A handheld extruder has a side handle square to its body, and the post carries that handle. All distances run outwards from the tool's axis.

The post is held by two sheet steel parts, which can be holed to suit it: the barrel's cover, a tube of 49.6 mm bore and 52 mm outside, and the control box's wall, 1.2 mm thick, with its outer face at 71. Inside the cover, the hot barrel comes out to 23 and mustn't be touched.

The handle brings an M10 stud that reaches in to 59, and a 5 mm lock nut that bears on the post at 80. The hand pushes across the handle with 200 N at 155; calculate with 250 N for margin.

Within the box, the heater leads hang from a clip under the post, held by an M4 screw at 34. Yearly quantity: 1,000.

Thin sheet can't hold a handle at one point, so the post runs through the box's wall and into the cover, and is welded to each. The welds are 45 mm apart and share the bending load. S235 welds well to them, and the post is turned from round bar.

- **Diameter, 16 mm.** This leaves 3 mm round the M10 thread. At the box's wall the hand gives 250 N x 84 mm = 21 N m, and on a section of 341 mm3 that is 62 MPa, about a quarter of the steel's yield.
- **Length, 55.5 mm.** From the nut's seat at 80 it reaches in to 24.5. That is 0.3 mm past the cover's bore at mid-height, but only 0.2 mm into the sheet at the post's top and bottom, where the cover curves away, so the weld there is a fillet from outside. The post stops 1.5 mm short of the barrel, so no heat passes by contact.
- **Thread, 25 mm deep.** The stud fills 21 mm of it and can't bottom.
- **Flat underneath.** It is 1 mm deep and 20 mm long, and seats the leads' clip. The wall there is 2.75 mm thick and takes the M4 thread.

The part in FreeCAD (millimetres):

```python
"""Handle post. z = 0 is its inner end, 24.5 from the tool's axis; z runs outwards and -y is down."""

import FreeCAD as App
import Part
from FreeCAD import Vector

PITCH = {3: 0.5, 4: 0.7, 5: 0.8, 10: 1.5}
POST_D = 16
POST_L = 55.5
POST_THREAD = 25
POST_FLAT, POST_FLAT_Z, POST_SCREW_Z = 7, (4, 24), 9.5  # the leads' clip sits on a flat under the post


def block(x0, x1, y0, y1, z0, z1):
    return Part.makeBox(x1 - x0, y1 - y0, z1 - z0, Vector(x0, y0, z0))


def outline_of(profile):
    """The half section through (diameter, z) corners."""
    points = [Vector(d / 2, 0, z) for d, z in profile]
    return Part.Face(Part.makePolygon(points + points[:1]))


def turned(profile):
    return outline_of(profile).revolve(Vector(0, 0, 0), Vector(0, 0, 1), 360)


POST = [(POST_D, 0), (POST_D, POST_L - 0.5), (POST_D - 1, POST_L)]

post = turned([(10 - PITCH[10], 0), *POST, (10, POST_L), (10, POST_L - POST_THREAD), (10 - PITCH[10], POST_L - POST_THREAD)])
post = post.cut(block(-POST_D, POST_D, -POST_D, -POST_FLAT, *POST_FLAT_Z))
post = post.cut(Part.makeCylinder(4 / 2, POST_D, Vector(0, 0, POST_SCREW_Z), Vector(0, -1, 0)))

result = post
Part.show(result)
```
